- Keeps a lifting carriage from moving sideways on its track; rollers carry it fore and aft. One on each side.
- Datum: track leg's front face (x forward), carriage's side face (y outward).
- Track: stainless angle. One leg is 3 mm thick, x −3 to 0, its edge at y 24. The other leg's face is at y 2, with screw heads 7.6 mm across at x −13, rising to y 4.2. The tracks of both sides are screwed to one welded frame, whose width is true to ±1 mm at best.
- Carriage: its side face begins at x 8 and has two M6 threads at x 20, 126 mm apart in height.
- Rollers above and below leave 153 mm between them.
- Load: 60 N sideways, 53 mm above the guide's middle.
- Weight off the middle: the drag chain with its hose and cables hangs about 2 kg on the carriage, 260 mm to one side. The steel arm that holds them, with its hose fitting, adds about 1.5 kg at 200 mm on the same side. The spray head turns over, and adds or takes off about 5 N m.
- Sliding at 0.1 m/s, wet, never greased.
- 60 a year.

Plastic on stainless runs wet without grease, and acetal hardly swells, so the play stays as cut. The guide is milled from plate as one constant section, 146 mm high to fit between the rollers.

A 5 mm groove takes the track's 3 mm leg with 1 mm on each side, so the rollers alone set the fore and aft position. The groove's floor stands 0.6 mm off the leg's edge; that face takes the side load. The jet pushes 53 mm above the middle, so only about 60 mm of the edge bears. The peak is then near 0.7 N/mm², which acetal takes easily. The weight off the middle presses harder: 20 N at 260 mm and 15 N at 200 mm make 8 N m, and the head turned to the same side makes it about 13. Each guide then bears near one end only, with some 13 000 / 140 = 93 N. On 5 mm of edge the peak is 2 × 93 / (3 × 5), or about 12 N/mm². Acetal yields at about 65, so it holds, but the ends of the groove's floor will wear first.

Behind the leg a 10 mm lip closes the groove. It stops at y 6, 1.8 mm clear of the track's screw heads. Two 6.6 mm holes, 126 mm apart, pass M6 screws into the carriage.

The play alone does not cover the welding. Both guides together give 1.2 mm, the frame under the tracks may be 1 mm too wide, and the folded track and carriage add their own errors, so with guides bolted straight on some carriages would jam. The guide's seat therefore stands 1.6 mm off the carriage, on a stack of shim washers 18 mm across, 1 mm and 0.2 mm thick, which go on the M6 screws. At fitting, washers are taken out or added, from none to 3.2 mm on each screw, until 0.6 mm is left on each side where the tracks stand widest. Each guide so moves up to 1.6 mm either way, and the pair 3.2 mm: 1 mm for the frame and 2.2 mm for the folds. With the most washers, an M6 × 40 screw with a 1.6 mm washer under its head still has 40 − 1.6 − 30.4 − 3.2 = 4.8 mm in the carriage's thread.

The model, in FreeCAD:

```python
"""Side guide. The brief's datum lies at x 440, y 63; z runs from the guide's middle."""

import FreeCAD as App
import Part
from FreeCAD import Vector

Y = Vector(0, 1, 0)
SIDES = (-1, 1)
CLEAR = {3: 3.4, 4: 4.5, 5: 5.5, 6: 6.6, 8: 9, 10: 11}  # ISO 273 medium
end_play = 0.6
stage_size = (60, 30)
stage_y = 47
stage_side = stage_y + stage_size[1] / 2
track_x = 440
track_leg = (20, 25)
track_t = 3
carriage_y = 63
guide_y = 95
guide_h = 146
guide_screw_x = 460
guide_screw_pitch = 126
guide_shim_t = 1.6  # stack of thin washers between guide and carriage, for tracks of nominal width; they are added or left out to suit

guide_floor_y, guide_root_y = stage_side + track_leg[1] + end_play, stage_side + track_t + 4

edge, root, seat = guide_floor_y, guide_root_y, carriage_y + guide_shim_t
corners = [(426, root), (track_x - track_t - 1, root), (track_x - track_t - 1, edge), (track_x + 1, edge), (track_x + 1, seat), (470, seat),
           (470, guide_y), (426, guide_y)]
points = [Vector(x, y, -guide_h / 2) for x, y in corners]
guide = Part.Face(Part.makePolygon(points + points[:1])).extrude(Vector(0, 0, guide_h))
holes = [Part.makeCylinder(CLEAR[6] / 2, 40, Vector(guide_screw_x, carriage_y, s * guide_screw_pitch / 2), Y) for s in SIDES]

result = guide.cut(holes)
Part.show(result)
```
